After each squeeze, a pair of poultry shears must open by itself. The spring for this lies hidden round the pivot, between the two blades.

- Chamber: ring groove in both blades, radii 6 to 9 mm, 5.2 mm high in all. The spring must never push the blades apart.
- Leg slots: 3 mm wide, ends 12.3 mm from the axis, tangent to the ring. With the blades open, the lower leg leaves at −20° and the upper at 240°, seen from above.
- Motion: the upper blade turns 44° clockwise to close.
- Resistance to opening, estimated: 110 N mm oiled, 220 dry, near shut; 50 N mm from weight when open.
- Wanted closing effort: 3 N at a hand 110 mm out, or 330 N mm, from the start.
- Wet, greasy, up to 75 °C.
- 60,000 a year.

Height is what runs short. In a 5.2 mm chamber, three turns of 1.2 mm round wire could give only about 166 N mm at 980 MPa, less than the dry friction. Flat wire wound on edge uses the room better: 2.3 mm across the ring and 0.6 mm high, in 6.2 turns.

The coil is 4.6 mm high, about 0.6 mm less than the chamber. It is wound left-handed, so closing tightens it and it shrinks away from the outer wall. The 8 mm legs run straight off the coil into their slots.

Stiffness is 190,000 × 0.57 / 305 = 355 N mm per radian. Fitted with 25° of winding left when open, it gives 155 N mm open and 430 shut, at about 960 MPa. That overcomes the friction but misses the wanted 330 N mm at the start; reaching it would take about 1,350 MPa when shut.

With the blades open, the coil sits at 2,260°. A spring wound to that shape would give nothing when open, against the 50 N mm from weight, and only about 273 N mm shut. So it is wound 25° less, to 2,235° at a mean radius of about 7.7 mm, with the same length of wire, and the model shows it so. Free, its upper leg stands at 265°: the upper blade is laid on 25° further open, and turning it back winds the spring.

The material is 301 stainless spring steel, bent on a wire former.

The model, in FreeCAD:

```python
"""Spring. A left-hand coil, so that closing winds it tighter, with two tangent legs.

Drawn free, as it is wound. With the blades open it sits 25 degrees tighter, at 2260.
The origin is on the pivot's axis, halfway up the chamber. The lower leg leaves at 0 degrees here, not at -20.
"""

import FreeCAD as App
import Part
from FreeCAD import Vector

WIRE_W, WIRE_T, WIRE_R = 2.3, 0.6, 0.2  # flat wire wound on edge, which stores most in this low room
COIL_R, COIL_PITCH, COIL_ANGLE, LEG = 7.685, 0.65, 2235, 8
COIL_H = COIL_PITCH * COIL_ANGLE / 360

helix = Part.makeHelix(COIL_PITCH, COIL_H, COIL_R, 0, True)  # True winds it left-handed

# the centres of the wire's rounded corners, grown by their radius
x, z = WIRE_W / 2 - WIRE_R, WIRE_T / 2 - WIRE_R
corners = [
    Vector(COIL_R - x, 0, -z),
    Vector(COIL_R + x, 0, -z),
    Vector(COIL_R + x, 0, z),
    Vector(COIL_R - x, 0, z),
]
core = Part.Face(Part.makePolygon(corners + corners[:1]))
wire = core.makeOffset2D(WIRE_R).Wires[0]

coil = Part.Wire(helix.Edges).makePipeShell([wire], True, True)
coil.translate(Vector(0, 0, -COIL_H / 2))

spring = coil
for end in coil.Faces:
    if isinstance(end.Surface, Part.Plane):
        leg = end.extrude(end.normalAt(0, 0) * LEG)
        spring = spring.fuse(leg)

result = spring
Part.show(result)
```
